A robot's forearm turns on two taper roller bearings between the arms of a fork. On one side this piece joins the bearing shaft to its fork arm. Distances run outward from the elbow's middle plane.

- Fork arm: inner face at 33, outer face at 57, bore 50 mm; its eye is 86 mm across
- Shaft: 40 mm diameter out to 61; M35 thread from 64 to 77 for a nut 9 wide and 52 across
- The bearing's inner ring ends at 20.25 and must be pushed inward by the nut
- A 50 mm shaft seal in the forearm has its lip between 26 and 28
- Worst side load through this arm: 28 kN
- It must go in from outside, with the forearm already in place
- 100 a year

The piece has to fill the gap between a 40 mm shaft and a 50 mm bore, pass the nut's force to the bearing, and hold the elbow sideways. A flanged sleeve does all three. It is turned from hollow C45 bar, which saves most of the boring.

Its body is 49.96 mm outside and 40.04 inside, and reaches in to 20.25 to meet the inner ring. Over the 24 mm of fork arm, 28 kN press with 28,000 / (50 × 24) = 23 MPa.

The same outside is the seal's track. A long taper at the inner end, 2 mm deep and 5 long, opens the lip as the sleeve slides in, and ends at 25.25, before the lip's place.

The flange is 80 mm across and 8 thick, which puts its face at 65, where the nut has full thread. Four M6 screws on a 66 mm circle leave the nut free.

The model, in CadQuery:

```python
"""Elbow sleeve. z = 0 is the elbow's middle plane, and outward is -Z: the flange's outer face lies at z = -65."""

import cadquery as cq

CLEAR = {3: 3.4, 4: 4.5, 5: 5.5, 6: 6.6, 8: 9, 10: 11, 12: 13.5, 16: 18, 20: 20.5, 22: 22.5}
FIT = 0.04  # play of a slip fit: taken off the sleeve's outside, added to its bore
LIP_LEAD = (2, 5)  # DIN 3760 lead-in on a shaft: depth and length
TAPER = {"bore": 40, "od": 68, "width": 19}
CIRCLIP = {42: (44.5, 1.75), 47: (49.5, 1.75), 68: (71, 2.5)}
ELBOW_SEAL = (50, 68, 8)
SLEEVE_FACE = -57
ELBOW_SHIM = CIRCLIP[TAPER["od"]][1]
ELBOW_RING = ELBOW_SHIM / 2 + TAPER["width"]

start, end = SLEEVE_FACE - 8, -ELBOW_RING
edge = 0.5
flange_r = 80 / 2
outside_r = (ELBOW_SEAL[0] - FIT) / 2
bore_r = (TAPER["bore"] + FIT) / 2

# (r, z) of the half section, with its proud corners chamfered
half_section = [
    (bore_r + edge, start),
    (flange_r - edge, start),
    (flange_r, start + edge),
    (flange_r, SLEEVE_FACE - edge),
    (flange_r - edge, SLEEVE_FACE),
    (outside_r, SLEEVE_FACE),
    (outside_r, end - LIP_LEAD[1]),
    (outside_r - LIP_LEAD[0], end),
    (bore_r + edge, end),
    (bore_r, end - edge),
    (bore_r, start + edge),
]

result = (
    cq.Workplane("XZ")
    .polyline(half_section)
    .close()
    .revolve(360, (0, 0, 0), (0, 1, 0))
    .copyWorkplane(cq.Workplane("XY", origin=(0, 0, SLEEVE_FACE)))
    .polarArray(66 / 2, 45, 360, 4)
    .hole(CLEAR[6])
)
```
